At the end of each taping run, a blade on a small air cylinder cuts the tape just past the corner of the glass. The tape is 25 mm wide and folded lengthwise along its middle: one half lies on the glass, the other is turned down over its edge.

Measure along the stroke from the back of the cylinder's tool plate, and sideways from the tape's middle.
- The tool plate is 8 mm thick. It has two M3 threads at half its thickness, at +4 and +12 mm on one head, and at -4 and -12 on the other, which is its mirror image. One blade should fit both.
- With the cylinder drawn in, the glass top is 60.2 mm away, and the blade must not touch it.
- Stroke 20 mm, force 47 N, one cut every 18 s at most.

Blades are changed on the machine. 60 a year, spares not counted.

47 N is little for cutting 25 mm of tape at once, so the edge is a shallow V. Its point pierces the tape at the fold and the cut spreads to both sides. The V is 6 mm deep over a 32 mm width, so the half that lies flat is cut once the point is 4.7 mm through. The half that is turned down hangs up to 12.5 mm below the fold, and if it leans a little outward, the point must go about 13.5 mm through to cut it all. The 20 mm stroke carries the point 14.8 mm past the glass top, which leaves a little over 1 mm.

The blade is 55 mm long, which keeps the point 5.2 mm clear of the glass at rest. Its width leaves 3.5 mm beyond the tape on each side.

I use 1.5 mm O1 tool steel, milled soft, then hardened and ground. The 25 degree bevel is on one face only, so the other stays flat.

Four 3.4 mm holes stand in a row 4 mm from the back end, at ±4 and ±12. Each head uses two of them, so one blade serves both hands.

CAD program (FreeCAD, mm):

```python
"""Blade."""

import math
import FreeCAD as App
import Part
from FreeCAD import Vector

Z = Vector(0, 0, 1)
BOTH = (-1, 1)
CLEAR = {3: 3.4, 4: 4.5, 5: 5.5, 6: 6.6, 8: 9, 10: 11}
GUIDED = {10: (42, 20, 30, 3, 8, 7, 3, 6), 20: (83, 36, 37, 6, 10, 14, 5, 12), 25: (93, 42, 38, 6, 10, 17, 6, 16),
          32: (112, 48, 38, 6, 12, 20, 6, 20), 40: (120, 54, 44, 6, 12, 22, 8, 16)}
BLADE_T = 1.5
BLADE_L = 55
BLADE_BEVEL = 25
BLADE_W = 32
BLADE_POINT = 6
BLADE_HOLES = (4, 12)


def prism(points, way):
    return Part.Face(Part.makePolygon(points + points[:1])).extrude(way)


w, heel = BLADE_W / 2, BLADE_T / math.tan(math.radians(BLADE_BEVEL))
blade = prism([Vector(0, -w, 0), Vector(BLADE_L - BLADE_POINT, -w, 0), Vector(BLADE_L, 0, 0),
               Vector(BLADE_L - BLADE_POINT, w, 0), Vector(0, w, 0)], Z * BLADE_T)

for s in BOTH:  # the point pierces the tape at its fold
    out = Vector(w, s * BLADE_POINT, 0).normalize()
    along = out.cross(Z)
    start = Vector(BLADE_L, 0, 0) - along * BLADE_W
    top = start + Z * BLADE_T
    blade = blade.cut(prism([start, top, top - out * heel], along * (2 * BLADE_W)))

holes = [Part.makeCylinder(CLEAR[3] / 2, BLADE_T, Vector(GUIDED[10][4] / 2, s * y, 0), Z)
         for s in BOTH for y in BLADE_HOLES]
blade = blade.cut(holes)

result = blade.removeSplitter()
Part.show(result)
```
